A toy car's motor lies on a circuit board and drives a tyre with its bare shaft. This part holds it there.

Datum: the board's top face, under the middle of the can's front; y runs back along the motor, z up. Millimetres.

- Motor: 20.1 across, 15.1 over its flats, 25 long, lower flat on the board. The rear 5 of that length is an end cap, 0.5 smaller all round, so it stands 0.5 clear of the board. Bearing bosses 6.1 in diameter stand out at both ends, axis at z 7.55. Two terminals at the rear, x ±6.6, reach up to z 8.6.
- Board: screw holes 2.8 at (±15,12.5), locating holes 2.2 at (±11.4,12.5), 1.6 deep. Screw heads are 4.8 across.
- A fuse stands under the can's round side, near (±8.8,16.5).
- Battery leads cross above at z 16.6; the wheel begins 4.2 ahead of the can.
- The tyre lifts the shaft with 1.45 N, 7.3 ahead of the can. The motor must neither shift nor rattle.
- 20,000 a year.

The motor's position sets how the shaft meets the tyre, so I locate it by its bearing bosses. The end walls seat on them with 0.05 mm of play, and two pegs place the clamp on the board.

It is a hood of ABS with 1 mm walls, injection moulded. It opens downward with 1 degree of draft, so two plates form it. The rear wall stops at z 9.5, above the terminals. The hood also leaves the fuse its room.

To stop rattle, a rib 0.2 mm high under the roof stands on the can and keeps the feet just off the board. The screws draw them down and the roof acts as a spring, with an estimated 20 N, to be tested. The motor rests on the board only as far back as y 20, where the end cap begins. Tipping about that edge, the shaft load makes 1.45 × 27.3 = 40 N mm, against 20 × 6.5 = 130.

The ears are 3 mm high, with counterbores that leave 1.3 mm under each screw head.

The model, in CadQuery:

```python
"""Motor clamp."""

import math
import cadquery as cq

DRAFT = 1
SLOPE = math.tan(math.radians(DRAFT))
ROOT_R = 0.4  # inside corners of the mouldings
SCREW_CLEAR = 2.8
PEG_D = 2
PEG_H = 1.4
MOTOR_D = 20.1
MOTOR_FLATS = 15.1
MOTOR_L = 25
MOTOR_BOSS_D = 6.1
CLAMP_WALL, CLAMP_PLAY, CLAMP_SEAT_PLAY, CLAMP_EDGE_R, CLAMP_SHOULDER_R = 1, 0.15, 0.05, 0.5, 2
CLAMP_R = MOTOR_D / 2 + CLAMP_PLAY + CLAMP_WALL
CLAMP_H = MOTOR_FLATS + CLAMP_WALL
CLAMP_HOLE_D, CLAMP_HOLE_Y = 2.6, 7.2
CLAMP_LIP_Z, CLAMP_LIP_R = (7, 9.5), 1  # lower edge of the front wall, and of the rear one over the terminals
EAR_X, EAR_Y, EAR_D, EAR_H, EAR_BLEND = 15, 12.5, 7.2, 3, 1.5
EAR_SEAT_D, EAR_FLOOR = 5.2, 1.3
CLAMP_PEG_X = 11.4  # a peg under each ear
CLAMP_RIB_Y, CLAMP_RIB_L, CLAMP_RIB_W = 13.5, 4, 1.2  # a rib across the roof's underside stands on the can, well clear of the roof's hole
CLAMP_SQUEEZE = 0.2  # the rib keeps the feet this far off the board


def clamp_hood(inset):
    """The motor's section, grown by the clamp's wall less inset, on legs that splay by the draft."""
    radius, axis_z, top = CLAMP_R - inset, MOTOR_FLATS / 2, CLAMP_H - inset
    start = math.radians(DRAFT)
    stop = math.asin((top - axis_z) / radius)
    (touch_x, touch_z), (mid_x, mid_z), (shoulder_x, _) = [
        (radius * math.cos(a), axis_z + radius * math.sin(a)) for a in (start, (start + stop) / 2, stop)
    ]
    foot = touch_x + touch_z * SLOPE
    end = CLAMP_PLAY + CLAMP_WALL - inset
    lean = CLAMP_H * SLOPE
    sides = (
        cq.Workplane("YZ", origin=(-2 * CLAMP_R, 0, 0))
        .polyline([(-end - lean, 0), (MOTOR_L + end + lean, 0), (MOTOR_L + end - lean, 2 * CLAMP_H), (-end + lean, 2 * CLAMP_H)])
        .close()
        .extrude(4 * CLAMP_R)
    )
    return (
        cq.Workplane("XZ", origin=(0, 2 * MOTOR_L, 0))
        .moveTo(-foot, 0)
        .lineTo(foot, 0)
        .lineTo(touch_x, touch_z)
        .threePointArc((mid_x, mid_z), (shoulder_x, top))
        .lineTo(-shoulder_x, top)
        .threePointArc((-mid_x, mid_z), (-touch_x, touch_z))
        .close()
        .extrude(4 * MOTOR_L)
        .edges("|Y and >Z")
        .fillet(CLAMP_SHOULDER_R - inset)
        .intersect(sides)
        .faces("<Y or >Y")
        .edges()
        .filter(lambda e: e.Center().z > 1)
        .fillet(ROOT_R if inset else CLAMP_EDGE_R)
    )


def peg():
    return cq.Workplane("XY").circle(PEG_D / 2).extrude(-PEG_H).faces("<Z").chamfer(0.3)


ear_r = EAR_D / 2
ears = (  # they blend into the side walls
    cq.Workplane("XY", origin=(0, EAR_Y, 0))
    .moveTo(EAR_X, -ear_r)
    .threePointArc((EAR_X + ear_r, 0), (EAR_X, ear_r))
    .lineTo(CLAMP_R + EAR_BLEND, ear_r)
    .tangentArcPoint((CLAMP_R, ear_r + EAR_BLEND), relative=False)
    .lineTo(CLAMP_R, EAR_D)
    .lineTo(-CLAMP_R, EAR_D)
    .lineTo(-CLAMP_R, ear_r + EAR_BLEND)
    .tangentArcPoint((-CLAMP_R - EAR_BLEND, ear_r), relative=False)
    .lineTo(-EAR_X, ear_r)
    .threePointArc((-EAR_X - ear_r, 0), (-EAR_X, -ear_r))
    .lineTo(-CLAMP_R - EAR_BLEND, -ear_r)
    .tangentArcPoint((-CLAMP_R, -ear_r - EAR_BLEND), relative=False)
    .lineTo(-CLAMP_R, -EAR_D)
    .lineTo(CLAMP_R, -EAR_D)
    .lineTo(CLAMP_R, -ear_r - EAR_BLEND)
    .tangentArcPoint((CLAMP_R + EAR_BLEND, -ear_r), relative=False)
    .close()
    .extrude(EAR_H + 2 * ROOT_R, taper=DRAFT)
)

clamp = (
    clamp_hood(0)
    .union(
        cq.Workplane("XY", origin=(0, EAR_Y, 0))
        .box(2 * (EAR_X + EAR_D), 2 * MOTOR_L, EAR_H, centered=(True, True, False))
    )
    .edges(cq.selectors.BoxSelector((-CLAMP_R - 1, -3, EAR_H - 0.01), (CLAMP_R + 1, MOTOR_L + 3, EAR_H + 0.01)))
    .fillet(ROOT_R)
    .intersect(ears)
    .union(clamp_hood(0))
    .cut(clamp_hood(CLAMP_WALL))
)

for y, lip in zip((0, MOTOR_L), CLAMP_LIP_Z):  # the end walls reach down to the bearing bosses and seat on them
    half = CLAMP_R - CLAMP_WALL - CLAMP_EDGE_R * (lip > MOTOR_FLATS / 2)
    opening = (
        cq.Workplane("XZ", origin=(0, y + 2 * CLAMP_WALL, 0))
        .polyline([(-half, 0), (half, 0), (half - lip * SLOPE, lip), (-half + lip * SLOPE, lip)])
        .close()
        .extrude(4 * CLAMP_WALL)
        .edges("|Y and >Z")
        .fillet(CLAMP_LIP_R)
    )
    seat_r = MOTOR_BOSS_D / 2 + CLAMP_SEAT_PLAY
    foot = seat_r + MOTOR_FLATS / 2 * SLOPE
    seat = (
        cq.Workplane("XZ", origin=(0, y + 2 * CLAMP_WALL, 0))
        .moveTo(-foot, 0)
        .lineTo(foot, 0)
        .lineTo(seat_r, MOTOR_FLATS / 2)
        .threePointArc((0, MOTOR_FLATS / 2 + seat_r), (-seat_r, MOTOR_FLATS / 2))
        .close()
        .extrude(4 * CLAMP_WALL)
    )
    clamp = clamp.cut(opening).cut(seat)

clamp = (
    clamp.copyWorkplane(cq.Workplane("XY", origin=(0, 0, CLAMP_H)))
    .pushPoints([(0, CLAMP_HOLE_Y)])
    .hole(CLAMP_HOLE_D)
    .copyWorkplane(cq.Workplane("XY", origin=(0, 0, EAR_H)))
    .pushPoints([(-EAR_X, EAR_Y), (EAR_X, EAR_Y)])
    .cboreHole(SCREW_CLEAR, EAR_SEAT_D, EAR_H - EAR_FLOOR, depth=EAR_H)
)

rib = (
    cq.Workplane("XY", origin=(0, CLAMP_RIB_Y, MOTOR_FLATS - CLAMP_SQUEEZE))
    .rect(CLAMP_RIB_L - 2 * CLAMP_SQUEEZE, CLAMP_RIB_W - 2 * CLAMP_SQUEEZE)
    .workplane(offset=CLAMP_SQUEEZE)
    .rect(CLAMP_RIB_L, CLAMP_RIB_W)
    .loft(ruled=True)
)
clamp = clamp.union(rib)

for way in (-1, 1):
    clamp = clamp.union(peg().translate((way * CLAMP_PEG_X, EAR_Y, 0)))

result = clamp
```
